- Upright back wall of a robot's drilling head. A motor-driven slide with the spindle is mounted on its front.
- Datum: the top edge at Z 0, Y from the head's middle. Room front to back is 20 mm at the top plate's holes.
- Top plate: M8 screws at Y ±105, 8 mm dowels at Y ±80. Floor plate at Z −715: M8 screws at Y ±105.
- Two ribs behind, 20 thick, centred on Y ±138, with M8 threads at Z −55, −360 and −660.
- Slide: 100 wide, from Y −130 to −30. M6 screws at Y −105 and −55, Z −260 and −462. Its edge at Y −130 is the reference for straight travel.
- Also on the front: an earth screw M6 at (70, −600) and a cable bracket with two M6 screws at Y 9 and 31, Z −460.
- Thrust 730 N, peak 2,200, 130 mm in front of the wall's middle.
- For 200 heads a year.

The slide can run no straighter than the face it is screwed to. Ground 6061 tooling plate supplies that face, so the piece is cut out with a router cutter and drilled; neither large face is machined.

It is 20 mm thick, 296 wide and 715 long, flush with the ribs' outer sides. The peak thrust bends it with 2,200 × 130 / 19,733 mm³ = 14 MPa. The thickness serves the end threads more than strength: M8 in a 20 mm edge leaves 6 mm on either side.

Two 6 mm dowels, centred on Y −133, stand against the slide's reference edge. A slide can be changed without aligning it again. Its four M6 threads go right through.

Six 9 mm holes near the sides take the screws into the ribs. The top edge has two 8 mm dowel holes, reamed together with the plate above.

CAD program (build123d, mm):

```python
"""Head spine. The top edge, the brief's Z 0, lies at Z -260 here; the front is the face at X 95."""

from dataclasses import dataclass
from build123d import *

PITCH = {3: 0.5, 4: 0.7, 5: 0.8, 6: 1, 8: 1.25, 10: 1.5, 12: 1.75, 16: 2, 20: 2.5}  # ISO 261 coarse
CLEAR = {3: 3.4, 4: 4.5, 5: 5.5, 6: 6.6, 8: 9, 10: 11, 12: 13.5, 16: 17.5, 20: 22}  # ISO 273 medium


def way(name):
    """The unit vector of "+X", "-Y" and so on."""
    return Vector(*[(-1 if name[0] == "-" else 1) * (k == name[-1]) for k in "XYZ"])


def spot(axis, level, u=0, v=0):
    """The point at a level along an axis; u and v are the other two coordinates, in the order x, y, z."""
    return Vector({"X": (level, u, v), "Y": (u, level, v), "Z": (u, v, level)}[axis[-1]])


def facing(out, level, at=(0, 0), x=None):
    """The place whose z points along out."""
    return Plane(spot(out, level, *at), x_dir=way(x or ("+Y" if out[-1] == "X" else "+X")), z_dir=way(out)).location


def grid(us, vs):
    return tuple((u, v) for u in us for v in vs)


def both(size):
    return -size, size


@dataclass(frozen=True)
class Holes:
    """A pattern of like holes in the face that looks along out. A tapped hole's depth is that of its thread."""

    out: str
    level: float
    spots: tuple
    d: float
    depth: float
    kind: str = "drilled"
    through: bool = True
    seat: tuple = (0, 0)  # counterbore: diameter, depth
    fine: float = 0

    @property
    def pitch(self):
        return self.fine or PITCH[self.d]

    @property
    def core(self):
        return round(self.d - self.pitch + 0.001, 1)

    def places(self, lift=0):
        return [facing(self.out, self.level, at) * Pos(0, 0, lift) for at in self.spots]


def clear(out, level, spots, size, depth, seat=(0, 0)):
    return Holes(out, level, spots, CLEAR[size], depth, seat=seat)


def tapped(out, level, spots, size, depth, through=False, fine=0):
    return Holes(out, level, spots, size, depth, "tapped", through, fine=fine)


def reamed(out, level, spots, d, depth, through=True):
    return Holes(out, level, spots, d, depth, "reamed", through)


FLANGE_REACH = 240
CHEEK_FLOOR = -12
BALANCER_Y = -255
EAR_GAP = 167
WEB_THICK = 22
ELBOW_WALL_Y = -48
CASE_X = (70, 270)
MOTOR_PLATE_X = (50, CASE_X[0])
PLATE = 20
HEAD_HALF = 148
HEAD_UNDER = -FLANGE_REACH - PLATE
HEAD_FOOT = -975
SPINE_X = (75, 75 + PLATE)
RIB_Y = HEAD_HALF - PLATE / 2
FEED_Y = -80
FEED_WIDE = 100
HEAD_FRAME_SPOTS = grid((-115, 30), both(RIB_Y)) + grid((sum(SPINE_X) / 2,), both(105))
SPINE_BOLTS = clear("+X", SPINE_X[1], grid(both(RIB_Y), (-920, -620, -315)), 8, PLATE)
FEED_BOLTS = clear("+X", SPINE_X[1] + 8, grid((FEED_Y - 25, FEED_Y + 25), (-722, -520)), 6, 8)
FEED_THREADS = tapped("+X", SPINE_X[1], FEED_BOLTS.spots, 6, PLATE, True)
RAIL_DOWELS = reamed("+X", SPINE_X[1], grid((FEED_Y - FEED_WIDE / 2 - 3,), (-722, -520)), 6, PLATE)  # the rail's reference edge lies against them
SPINE_DOWELS = reamed("+Z", HEAD_UNDER, grid((sum(SPINE_X) / 2,), both(80)), 8, 11, False)
HEAD_EARTH = tapped("+X", SPINE_X[1], ((70, -860),), 6, 13)
FRAME_ENDS = (("+Z", HEAD_UNDER), ("-Z", HEAD_FOOT))
SPINE_THREADS = [tapped(out, z, HEAD_FRAME_SPOTS[4:], 8, 18) for out, z in FRAME_ENDS]
TIE_SHEET = 5
TIE_BOLTS = clear("+Z", TIE_SHEET, grid((24, 46), (0,)), 6, TIE_SHEET)
TIES = {"riser": ("+Y", BALANCER_Y + EAR_GAP + WEB_THICK, (-20, 545), "-X"),
        "web": ("-Y", BALANCER_Y + EAR_GAP, (20, 505), "+X"), "motors": ("-X", MOTOR_PLATE_X[0], (-142, 85), "+Z"), "head": ("+X", SPINE_X[1], (-15, -720), "+Y"),
        "J2 leads": ("+Y", CHEEK_FLOOR, (190, 600), "+Z"), "J3 leads": ("+Y", ELBOW_WALL_Y, (-155, 20), "+X")}  # face, level, place, way of the foot


def tie_threads(name):
    out, level, at, foot = TIES[name]
    along = [c for c, k in zip(way(foot), "XYZ") if k != out[-1]]
    return tapped(out, level, tuple((at[0] + along[0] * s, at[1] + along[1] * s) for s, _ in TIE_BOLTS.spots), 6, 10)


def outline(corners):
    """A sketch through (u, v) or (u, v, radius) corners."""
    with BuildSketch(mode=Mode.PRIVATE) as sketch:
        turning = sum(a[0] * b[1] - a[1] * b[0] for a, b in zip(corners, [*corners[1:], corners[0]]))
        Polygon(*[c[:2] for c in (corners if turning > 0 else corners[::-1])], align=None)
        for u, v, radius in [c for c in corners if len(c) > 2]:
            fillet(sketch.vertices().sort_by_distance((u, v, 0))[0], radius)
    return sketch.sketch


def oblong(us, vs, radius=0):
    corners = [(us[0], vs[0]), (us[1], vs[0]), (us[1], vs[1]), (us[0], vs[1])]
    return outline([(*c, radius) for c in corners] if radius else corners)


def prism(sketch, axis, span, mode=Mode.ADD):
    """Extrudes a sketch between two levels of an axis."""
    plane = {"X": Plane.YZ.offset(span[0]), "Y": Plane.XZ.offset(-span[0]), "Z": Plane.XY.offset(span[0])}[axis]
    return extrude(plane * sketch, span[1] - span[0], dir=way(axis), mode=mode)


def spin(corners, axis="Z", at=(0, 0), mode=Mode.ADD):
    """Revolves (r, level) corners about an axis."""
    return revolve(facing(axis, 0, at) * (Plane.XZ * outline(corners)), Axis(spot(axis, 0, *at), way(axis)), mode=mode)


def drill(*patterns):
    """Cuts hole patterns. Under a blind thread the tap drill runs on for three pitches."""
    for holes in patterns:
        steps = [holes.seat] * bool(holes.seat[0]) + [(holes.d, holes.depth)]
        if holes.kind == "tapped" and not holes.through:
            steps.append((holes.core, holes.depth + 3 * holes.pitch))
        if holes.kind == "reamed" and not holes.through:
            steps[-1] = (holes.d, holes.depth + 0.8)
        corners, z = [(0, 0)], 0
        for d, depth in steps:
            corners, z = corners + [(d / 2, z), (d / 2, -depth)], -depth
        tool = spin(corners + [(0, z)], mode=Mode.PRIVATE)
        add([place * tool for place in holes.places()], mode=Mode.SUBTRACT)


with BuildPart() as spine:
    prism(oblong(both(HEAD_HALF), (HEAD_FOOT, HEAD_UNDER)), "X", SPINE_X)
    drill(SPINE_BOLTS, FEED_THREADS, *SPINE_THREADS, SPINE_DOWELS, RAIL_DOWELS, HEAD_EARTH, tie_threads("head"))

result = spine.part
```
